- Purpose: hold one corner of a robot cabinet down on a concrete floor.
- Datum: floor level and the cabinet's flat corner face, 82 mm wide.
- Cabinet side: two M8 threads in that face, 58 mm apart and 110 mm up, in the edge of a 20 mm plate. A post continues flush above the plate. Levelling moves the threads up or down by as much as 5 mm.
- Floor side: one M10 anchor. The installer drills for it once the cabinet stands, with a hammer drill 70 mm across held upright.
- Load: 0.7 kN of lift at the anchor when all the robot's brakes close.
- The floor is swept and mopped.
- Quantity: 80 a year.

An angle bent once from 6 mm S235 joins a vertical face to the floor with no weld. It is 76 mm wide to fit the corner, 135 mm high, and its foot is 66 mm long.

The anchor hole, 12 mm wide, lies 47 mm from the cabinet's face, so a drill of 35 mm radius stands upright beside it. That distance sets the bending: 700 N × 44 mm to the middle of the upright leg is 31 N m. At the screws, 58 mm of width remains beside the two slots, which gives 31,000 / (58 × 6² / 6) = 89 MPa, well under the 235 MPa yield.

Two upright slots, 9 x 19 mm, follow the levelling by 5 mm each way. They hold by friction, which two tightened M8 screws give several times over.

The inside bend radius is 8 mm. Zinc plating stands up to the mop.

The model, in CadQuery:

```python
"""Floor bracket. x points away from the cabinet's corner. Once the casters are levelled, the installer bolts its foot down with an M10 x 90 wedge anchor (4 kN), which belongs to the floor."""

import cadquery as cq

BALLAST_Z = 100
BALLAST_T = 20
BRACKET, BRACKET_T, BRACKET_R, BRACKET_SCREWS, BRACKET_SLOT, ANCHOR_X = (66, 76, 135), 6, 8, (-29, 29), 10, 47  # foot, width and height; the slots follow the casters' levelling


def clearance(screw):
    return {3: 3.4, 4: 4.5, 5: 5.5, 6: 6.6, 8: 9, 10: 12}[screw]


def folded_section(foot, height, t, radius):
    """Sheet that is bent square to the left at the corner of its outer face."""
    bend = radius + t
    return (
        cq.Workplane("XZ")
        .moveTo(0, height)
        .lineTo(0, bend)
        .tangentArcPoint((bend, 0), relative=False)
        .lineTo(foot, 0)
        .lineTo(foot, t)
        .lineTo(bend, t)
        .tangentArcPoint((t, bend), relative=False)
        .lineTo(t, height)
        .close()
    )


foot, width, height = BRACKET
result = (
    folded_section(foot, height, BRACKET_T, BRACKET_R)
    .extrude(width / 2, both=True)
    .copyWorkplane(cq.Workplane("YZ"))
    .pushPoints([(y, BALLAST_Z + BALLAST_T / 2) for y in BRACKET_SCREWS])
    .slot2D(BRACKET_SLOT + clearance(8), clearance(8), 90)
    .cutBlind(BRACKET_T)
    .copyWorkplane(cq.Workplane("XY", origin=(ANCHOR_X, 0, 0)))
    .circle(clearance(10) / 2)
    .cutBlind(BRACKET_T)
)
```
